- Job: bring hot, oily R508B gas from a chiller's compressor into its oil separator, under the baffles.
- Datum: the seat in the compressor's outlet socket, which opens upward and takes 7.94 mm tube, 6 mm deep.
- The separator's inlet is an 8 mm upright hole, 117 mm forward and 18 mm left, as seen from the chiller's front (the program's -y). Its mouth is 96 mm above the datum.
- Inside, three baffles have 8.5 mm holes in line with it. The lowest baffle's underside is 19 mm below the datum. A float rises to 65 mm below the datum.
- Another 7.94 mm tube stands upright 28 mm forward and 18 mm left. The bonnet of its valve, 18 mm across, points backward from it past the socket, with its axis 100 mm above the datum. The separator's outlet tube crosses below this line's path, 135 mm above the datum.
- The separator is bolted down; the compressor rocks on rubber mounts at 58 Hz.
- Pressure: 23 bar at the cut-out.
- 150 a year are needed.

Gas that entered above the baffles would leave with its oil, so this line has to reach down through all three. Its long leg ends 15 mm under the lowest baffle and 31 mm above the float's highest position.

The shape is an arch with both ends pointing down. The fitter lowers it into separator and compressor in one movement, which a leg this deep inside the vessel demands.

The arch's top is 180 mm above the compressor's socket. It crosses the outlet tube with 37 mm to spare, and the long legs can bend and twist as the compressor rocks. A short link would pass that movement to the brazed joints. The stress from rocking has still to be measured. The top runs straight from leg to leg and clears the upright tube by 5.6 mm. The leg at the compressor clears the valve's bonnet by 18 - 9 - 3.97 = 5.0 mm.

It is soft copper tube, 7.94 x 0.8 mm, with two bends of 16 mm radius. At 23 bar the wall carries 2.3 x 7.14 / 1.6 = 10 MPa.

CAD program (build123d, mm):

```python
"""Low discharge line."""

import math
from collections import namedtuple
from build123d import *

TUBE = 25.4
FRAME_L = 711
PAD_T = 2
CASTER_T = 8
BASE_Z = PAD_T + CASTER_T
FLOOR_Z = BASE_Z + TUBE
END_X = FRAME_L / 2
IN_X = END_X - TUBE
CROSS_X, CROSS_Z = IN_X - TUBE / 2, (365, 642)
SHELF_TOP = CROSS_Z[0] + TUBE / 2
Vessel = namedtuple("Vessel", "at d length head crown knuckle")  # where its foot stands, its shell, and the height and radii of its heads
TANK_D, SEPARATOR_D, LUG_REACH = 152.4, 101.6, 16.5
TANK = Vessel(Vector(CROSS_X - LUG_REACH - TANK_D / 2, 16, SHELF_TOP), TANK_D, 370, 42, 110, 28)
SEPARATOR = Vessel(Vector(CROSS_X - LUG_REACH - SEPARATOR_D / 2, 168, SHELF_TOP), SEPARATOR_D, 200, 30, 80, 18)
RECEIVER = Vessel(Vector(148, 198, FLOOR_Z), 76.2, 140, 24, 60, 14)
VESSEL_FOOT_H = 18
LINE_OFFSET = 7
TANK_TOP, SEPARATOR_TOP, RECEIVER_TOP = (v.at + (0, 0, VESSEL_FOOT_H + 2 * v.head + v.length) for v in (TANK, SEPARATOR, RECEIVER))
GAS_TUBE = (7.94, 0.8, 16)


def arch(start, end, z):
    """Up from start, across at that height, and down to end."""
    return [tuple(start), (*tuple(start)[:2], z), (*tuple(end)[:2], z), tuple(end)]


LOW_DISCHARGE = arch((140, 186, 570), SEPARATOR_TOP + (LINE_OFFSET, 0, -120), 750)  # ends below the separator's baffles


def centre_line(points, radius):
    """Straights and tangent arcs through the corners."""
    corners, edges = [Vector(*tuple(p)[:3]) for p in points], []
    last = corners[0]
    for before, corner, after, given in zip(corners, corners[1:], corners[2:], points[1:]):
        r = (*given, radius)[3]
        back, on = (before - corner).normalized(), (after - corner).normalized()
        half = math.radians(back.get_angle(on)) / 2
        start, end = corner + back * (r / math.tan(half)), corner + on * (r / math.tan(half))
        middle = corner + (back + on).normalized() * (r / math.sin(half) - r)
        edges += [Edge.make_line(last, start), Edge.make_three_point_arc(start, middle, end)]
        last = end
    return [*edges, Edge.make_line(last, corners[-1])]


def swept(edges, d, bore=0, mode=Mode.ADD):
    """A round rod or tube along the edges."""
    end = Plane(edges[0] @ 0, z_dir=edges[0] % 0)
    section = Face(Wire.make_circle(d / 2, end), [Wire.make_circle(bore / 2, end)] if bore else [])
    sweep(section, Wire(edges), mode=mode)


def from_start(points):
    """The same line with its first point at the origin."""
    return [(*(Vector(*p[:3]) - points[0][:3]), *p[3:]) for p in points]


points = LOW_DISCHARGE
stock = GAS_TUBE

d, wall, radius = stock
with BuildPart() as tube:
    swept(centre_line(from_start(points), radius), d, d - 2 * wall)

result = tube.part
```
